Inside a lifelike silicone hand a rigid body must carry the 2 mm skin that is cast round it. From the forearm's axis at bench level, with z up and the palm facing −y, the finished hand has a 60 × 44 mm oval forearm and a palm 86 mm wide at z = 128. The last finger joints have their middles at (32, −40, 230), (13, −39, 234), (−6.5, −33, 222) and (−24, −31, 200), about 16 mm thick, and the thumb ends near (31, −92, 143). During casting, a 1.6 mm peg steadies the body from behind (+y) at each of those four points. The hand stands in a cuff with its floor at z = 3. An oval post there, 49.7 × 33.7 mm, rises to z = 38, with its top 3 mm tapered. A 5 N press on the index fingertip must not loosen it; 100 a year, indoors.

The shape is free-form and the load is light, so it is printed upright in PLA, with support under the thumb and the leaning fingers.

The outside is the finished hand less about 2 mm all round, which gives the silicone an even wall. It runs down to z = 3, so it stands on the cuff's floor.

Forearm and palm are hollow, with a 50 × 34 mm oval bore. The cuff's post fits it with 0.15 mm a side and holds the hand upright over 32 mm of height. This leaves a wall of about 3 mm. Above z = 55 the bore narrows to a slot 3 mm wide at z = 125. Its front and back lean no more than about 15° from upright, so it closes without support inside.

The fingers have no bore, because they carry the press as slender beams. A blind 2 mm hole in the back of each fingertip takes the 1.6 mm casting peg and stops 4 mm short of the finger's middle. A 1.6 mm hole would leave the peg no play, and so small a hole prints some 0.1 to 0.3 mm undersize. Drawn at 2 mm, it still leaves the peg 0.05 to 0.15 mm a side.

The part in FreeCAD (millimetres):

```python
"""Lifelike core."""

import math
import FreeCAD as App
import Part
from FreeCAD import Vector

SKIN_T = 2
CORE_WALL = 3
PEG_D = 1.6
PEG_PLAY = 0.4  # on the diameter of a peg's hole, which prints up to 0.3 undersize
PEG_FROM = 4
LIFE_PALM = [  # z, left, right; front at the little side, middle, thumb side; widest line, back; fullness of the four quarters
    (0, -30, 30, -22, -22, -22, 0, 22, 2.1, 2.1, 2.1, 2.1),
    (30, -30, 30, -22, -22, -22, 0, 22, 2.1, 2.1, 2.1, 2.1),
    (52, -31, 31, -22, -22, -22, 0, 22, 2.2, 2.2, 2.2, 2.2),
    (70, -36, 36, -24, -21, -23, 0, 22, 2.3, 2.6, 2.6, 2.3),
    (90, -40, 40, -24, -16, -21, 0, 21, 2.3, 2.8, 2.8, 2.4),
    (110, -42, 43, -21, -11, -17, 0, 19, 2.3, 2.8, 2.8, 2.5),
    (128, -42, 44, -21, -13, -15, -1, 18, 2.3, 2.8, 2.8, 2.6),
    (144, -39, 45, -25, -20, -17, -4, 15, 2.3, 2.6, 2.7, 2.7),
    (156, -31, 44, -25, -23, -18, -7, 11, 2.2, 2.4, 2.6, 2.7),
    (164, -17, 41, -21, -21, -16, -8, 5, 2, 2.2, 2.3, 2.4),
    (168, -2, 34, -16, -16, -14, -9, -3, 2, 2, 2, 2),
]
LIFE_FINGERS = {  # along each finger: x, y, z, half its width, half its depth
    "index": [(30, 1, 132, 7, 7), (32, -2, 153, 9.5, 10.5), (33, -8, 175, 10, 11), (33, -17, 199, 9.8, 10.2), (32, -30, 219, 8, 8), (32, -40, 230, 7.9, 7.9), (32, -50, 241, 7, 7)],
    "middle": [(12, -1, 134, 7, 7), (12, -4, 154, 8.8, 11), (12, -11, 178, 9.2, 10), (12.5, -16, 203, 9.4, 10), (13, -26, 221, 8.4, 8.5), (13, -39, 234, 8.2, 8), (13, -55, 246, 7.6, 7.2)],
    "ring": [(-7, -4, 130, 7, 7), (-7, -7, 148, 8.4, 10), (-7.5, -13, 170, 8.8, 9.6), (-7.5, -16, 191, 9, 9.5), (-7, -23, 208, 8.2, 8.3), (-6.5, -33, 222, 8, 7.8), (-6, -44, 235, 7.4, 7)],
    "little": [(-26, -6, 120, 6, 6), (-26, -10, 138, 8.2, 9.5), (-25.5, -16, 157, 8.2, 9), (-25.5, -20, 176, 8, 8.6), (-24.5, -25, 189, 7.6, 7.8), (-24, -31, 200, 7.4, 7.4), (-23.5, -37, 210, 7, 6.6)],
}
LIFE_THUMB = [  # lower edge z, y; upper edge z, y; sides x; fullness
    (72, 6, 132, 6, 8, 32, 2.2),
    (62, -10, 137, -9, 0, 40, 2.4),
    (70, -28, 127, -24, 1, 43, 2.5),
    (88, -47, 120, -38, 11, 44, 2.4),
    (105, -64, 126, -52, 20, 43, 2.2),
    (120, -79, 138, -67, 21, 42, 2.3),
    (132, -90, 145, -81, 22, 40, 2.3),
]
THENAR_BLEND = 10
CUFF_H, CUFF_FLOOR = 55, 3


def even(rows, count, span):
    """Rows at even steps, on curves through the given ones that never overshoot. The first span numbers of a row are lengths."""
    steps = [max(abs(v - u) for u, v in zip(a[:span], b[:span])) for a, b in zip(rows, rows[1:])]
    rates = [[(v - u) / h for u, v in zip(a, b)] for a, b, h in zip(rows, rows[1:], steps)]
    slopes = [rates[0], *([2 * p * q / (p + q) if p * q > 0 else 0 for p, q in zip(a, b)] for a, b in zip(rates, rates[1:])), rates[-1]]
    out = []
    for i in range(count):
        s, k = i * sum(steps) / (count - 1), 0
        while k < len(steps) - 1 and s > steps[k]:
            s, k = s - steps[k], k + 1
        t, h = s / steps[k], steps[k]
        out.append([(1 + 2 * t) * (1 - t) ** 2 * a + t * (1 - t) ** 2 * h * p + t * t * (3 - 2 * t) * b + t * t * (t - 1) * h * q
                    for a, b, p, q in zip(rows[k], rows[k + 1], slopes[k], slopes[k + 1])])
    return out


def oval(quarters, count):
    """Evenly spaced points (u, v) round a unit outline, from +v toward -u. A fullness for each quarter: 2 an ellipse, 5 nearly square."""
    out = []
    for k, n in enumerate(quarters):
        turns = [(k + 1 + i / 100) * math.pi / 2 for i in range(101)]
        fine = [(math.cos(t) / (r := (abs(math.cos(t)) ** n + abs(math.sin(t)) ** n) ** (1 / n)), math.sin(t) / r) for t in turns]
        run = [0]
        for a, b in zip(fine, fine[1:]):
            run.append(run[-1] + math.dist(a, b))
        for step in range(count // 4):
            s, i = run[-1] * 4 * step / count, 0
            while run[i + 1] <= s:
                i += 1
            out.append([a + (b - a) * (s - run[i]) / (run[i + 1] - run[i]) for a, b in zip(fine[i], fine[i + 1])])
    return out


def skinned(rings):
    """The smooth solid through rings of points."""
    wires = []
    for ring in rings:
        curve = Part.BSplineCurve()
        curve.interpolate(Points=[Vector(*p) for p in ring], PeriodicFlag=True, Parameters=[float(i) for i in range(len(ring) + 1)])
        wires.append(Part.Wire([curve.toShape()]))
    return Part.makeLoft(wires, True, False, False, 8)


def limb(rows, dome, count):
    """A body along a line in the XY plane. Rows: one edge x, y; the other edge x, y; front z, back z, fullness. Its far end closes over dome."""
    rows = [list(r) for r in rows]
    ax, ay, bx, by, front, back, n = rows[-1]
    way = Vector(ay - by, bx - ax, 0).normalize()
    middle = ((ax + bx) / 2, (ay + by) / 2) * 2 + ((front + back) / 2,) * 2
    for angle in (20, 40, 55, 70, 83):
        ahead, size = dome * math.sin(math.radians(angle)), math.cos(math.radians(angle))
        shift = (way.x * ahead, way.y * ahead) * 2 + (0, 0)
        rows.append([m + (v - m) * size + s for v, m, s in zip((ax, ay, bx, by, front, back), middle, shift)] + [2 + (n - 2) * size])
    rings = []
    for ax, ay, bx, by, front, back, n in even(rows, count, 6):
        ring = oval([n] * 4, 24)
        ring = ring[4:] + ring[:4]  # a seam on the flank keeps a bent loft from turning over
        rings.append([((ax + bx + (ax - bx) * u) / 2, (ay + by + (ay - by) * u) / 2, (front + back + (back - front) * v) / 2) for u, v in ring])
    return skinned(rings)


def upright(rows, wall, count, steepest):
    """A body through level rows like those of LIFE_PALM; with wall, the room that lies so far inside it."""
    rows, rings = even(rows, count, 8), []
    for k, row in enumerate(rows):
        below, above = rows[max(k - 1, 0)], rows[min(k + 1, count - 1)]
        inward = [wall * min(math.hypot(1, (b - a) / (above[0] - below[0])), steepest) for a, b in zip(below, above)]
        z, left, right, little, middle, thumb, widest, back, *n = [v + d * s for v, d, s in zip(row, inward, (0, 1, -1, 1, 1, 1, 0, -1, 0, 0, 0, 0))]
        ring = []
        for u, v in oval(n, 32):
            w = math.sin(u * math.pi / 2) / 0.8
            front = middle + (thumb - little) / 2 * w + (thumb + little - 2 * middle) / 2 * w * w
            ring.append(((left + right + (right - left) * u) / 2, widest + v * (back - widest if v > 0 else widest - front), z))
        rings.append(ring)
    return skinned(rings)


def backward(x, z, y0, y1, d):
    return Part.makeCylinder(d / 2, y1 - y0, Vector(x, y0, z), Vector(0, 1, 0))


SAGITTAL = App.Placement(Vector(0, 0, 0), App.Rotation(Vector(0, 0, 1), Vector(0, -1, 0), Vector(1, 0, 0), "ZXY"))  # X up, Y toward the palm


def life_finger(spine, wall):
    rows = []
    for k, (x, y, z, wide, deep) in enumerate(spine):
        below, above = spine[max(k - 1, 0)], spine[min(k + 1, len(spine) - 1)]
        across = Vector(above[1] - below[1], above[2] - below[2], 0).normalize() * (deep - wall)
        rows.append((z + across.x, across.y - y, z - across.x, -across.y - y, x - wide + wall, x + wide - wall, 2))
    return limb(rows, spine[-1][4] + 0.5 - wall, 20).transformed(SAGITTAL.toMatrix())


def life_thumb(wall):
    rows = []
    for z0, y0, z1, y1, x0, x1, n in LIFE_THUMB:
        inward = Vector(z1 - z0, y0 - y1, 0).normalize() * (wall * 1.1)
        rows.append((z0 + inward.x, inward.y - y0, z1 - inward.x, -inward.y - y1, x0 + wall, x1 - wall, n))
    return limb(rows, 8 - wall, 22).transformed(SAGITTAL.toMatrix())


def on_skin(edge, body):
    """Whether the middle of an edge lies on the surface of a body."""
    middle = edge.valueAt((edge.FirstParameter + edge.LastParameter) / 2)
    return body.Shells[0].distToShape(Part.Vertex(middle))[0] < 0.01


def life_form(wall):
    """Forearm, palm, thumb and fingers as one body, less wall all round."""
    crown = [(row[0] - wall * max(0, k - len(LIFE_PALM) + 4) / 3, *row[1:]) for k, row in enumerate(LIFE_PALM)]
    palm = upright(crown, wall * 0.95, 24, steepest=1.3)
    thumb = life_thumb(wall)
    form = palm.fuse(thumb)
    crease = [e for e in form.Edges if on_skin(e, palm) and on_skin(e, thumb)]
    form = form.makeFillet(THENAR_BLEND + wall, crease)
    for spine in LIFE_FINGERS.values():
        form = form.fuse(life_finger(spine, wall))
    return form


def standoffs(d, start):
    """Back from each fingertip's middle."""
    return [backward(x, z, y + start, y + 16, d) for x, y, z, *_ in (spine[5] for spine in LIFE_FINGERS.values())]


def core_hollow():
    return [LIFE_PALM[0][k] - SKIN_T - CORE_WALL for k in (2, 7)]


def make_lifelike_core():
    """Hollow in forearm and palm"""
    core = life_form(SKIN_T)
    core = core.cut(Part.makeBox(200, 200, 2 * CUFF_FLOOR, Vector(-100, -100, -CUFF_FLOOR)))
    ellipses = [Part.Ellipse(Vector(0, 0, z), *core_hollow()) for z in (0, CUFF_H)]
    ellipses.append(Part.Ellipse(Vector(0, 3, 125), 28, 1.5))
    core = core.cut(Part.makeLoft([Part.Wire([e.toShape()]) for e in ellipses], True, True))
    for hole in standoffs(PEG_D + PEG_PLAY, PEG_FROM):
        core = core.cut(hole)
    return core


result = make_lifelike_core()
Part.show(result)
```
